A large plastic hood, 3 mm thick, hinges at its rear, and this member stiffens that edge inside and gathers the loads. Datum is the hood's lower rear edge on its outer skin: u runs up the rear slope, d inward from the skin, x sideways from the middle. Steel hinge arms, 6 mm thick, join it at x = ±423 and ±510. Brackets for gas springs of 80 N each join its ends at x = ±576. A carrier for a 5.1 kg screen meets it round x = -210, on a face at u = 30, from d = 11 inward. With the hood shut, the screen's weight acts about 180 mm ahead of the beam. Indoor use; 600 a year.

The arms, spring brackets and screen carrier are all steel and must pass their loads to each other, not through the plastic. A welded frame can do that, so the beam is S355 sheet, 3 mm thick, laser-cut and bent once, and a second, thinner angle is welded on to close it to a box.

The main angle is 1152 mm long. One leg, 27 mm wide, lies against the hood's inner face at d = 3 and gives a broad surface to bond. The other stands 24 mm deep with its face at u = 30, where the screen's carrier is welded on.

Between the inner arms, the screen's 50 N at x = -210 bends it with 50 × 213 × 633 / 846 = 8 N m. About an axis along the broad leg the box's modulus is 1.2 cm³, which would give 7 MPa; but the weight pulls aslant to its sides, and its corner at u = 3 and d = 27 sees about 9 MPa in bending alone. The main angle by itself would bend askew, and see about 24 MPa at the edge of its deep leg. A flat strip of the same width would see about 200 MPa and sag visibly, which is why the second leg is there.

In twist an open angle would be too soft. The screen's 50 N, 180 mm ahead, twists the beam with 9 N m, about half of it toward each gas spring. The open angle's torsion constant is only 0.04 cm⁴, so 4.5 N m would turn it by some 6° over the 786 mm to the far spring, and the plastic hood would have to take the load that the frame is meant to keep from it. So the angle is closed to a box by a second one of 1.5 mm DC01 sheet, 24 × 21 mm outside, from u = 3 to 27 and d = 6 to 27. That raises the constant to about 2.5 cm⁴ and cuts the twist to 0.1°, for 0.6 kg more.

The hinge arms are welded to the main angle first. The second angle then slides on over them, with a slot 6.4 mm wide for each, and is welded along both edges and to both sides of each arm. The slots run on past the arms to u = 8, and what stays open there vents the box while it is welded and its paint is baked. The model draws the two angles as one.

The model, in FreeCAD:

```python
"""Hood beam, where it sits on the machine: the origin is the middle of the machine's underside, with y to the rear and z up.

heel() turns the brief's u and d into y and z.
"""

import math

import FreeCAD as App
import Part
from FreeCAD import Vector


def polar(radius, angle, centre=(0, 0)):
    return centre[0] + radius * math.cos(math.radians(angle)), centre[1] + radius * math.sin(math.radians(angle))


SKIN = 3
PLATE = 3  # frames, beams and carriages
FRAME_X = 576
HINGE_ARMS, NECK_T = (423, 510), 6  # the hinge arms' places on each side, and their thickness
CLOSING_T, SLOT_END = 1.5, 8  # sheet of the second angle; its slots reach so far up, past the arms, and vent the box
TOP_FRONT = 112
REAR_SLOPE, HOOD_HEEL = 37, (TOP_FRONT - 3, 561)


def bent(thickness, start, corner, end):
    """The section of a sheet bent square to the left, that lies left of a path; its inner radius is its thickness."""
    a, b = (corner - start).normalize(), (end - corner).normalize()
    centre = corner + (b - a) * (2 * thickness)
    middle = (a - b).normalize()
    outer = [centre + way * (2 * thickness) for way in (b * -1, middle, a)]
    inner = [centre + way * thickness for way in (a, middle, b * -1)]
    far_end, far_start = end - a * thickness, start + b * thickness
    edges = [
        Part.LineSegment(start, outer[0]),
        Part.Arc(*outer),
        Part.LineSegment(outer[2], end),
        Part.LineSegment(end, far_end),
        Part.LineSegment(far_end, inner[0]),
        Part.Arc(*inner),
        Part.LineSegment(inner[2], far_start),
        Part.LineSegment(far_start, start),
    ]
    return Part.Face(Part.Wire([e.toShape() for e in edges]))


def prism(face, start, end):
    """Extrudes a face in the YZ plane from one x to another."""
    return face.translated(Vector(start, 0, 0)).extrude(Vector(end - start, 0, 0))


def heel(up, depth):
    """A point of the hood's rear slope: so far up from its edge, and so far under its outside."""
    return Vector(0, *polar(depth, 270 - REAR_SLOPE, polar(up, 180 - REAR_SLOPE, HOOD_HEEL)))


# two angles, welded to a box and drawn as one
closing = prism(bent(CLOSING_T, heel(30 - PLATE, SKIN + 24), heel(3, SKIN + 24), heel(3, SKIN + PLATE)), -FRAME_X, FRAME_X)
corners = [heel(0, SKIN), heel(SLOT_END, SKIN), heel(SLOT_END, SKIN + 27), heel(0, SKIN + 27)]
slot = Part.Face(Part.makePolygon(corners + corners[:1]))
for x in [sign * arm for arm in HINGE_ARMS for sign in (-1, 1)]:  # only the second angle is slotted
    closing = closing.cut(prism(slot, x - NECK_T / 2 - 0.2, x + NECK_T / 2 + 0.2))
beam = prism(bent(PLATE, heel(3, SKIN), heel(30, SKIN), heel(30, SKIN + 24)), -FRAME_X, FRAME_X)

result = beam.fuse(closing).removeSplitter()
Part.show(result)
```
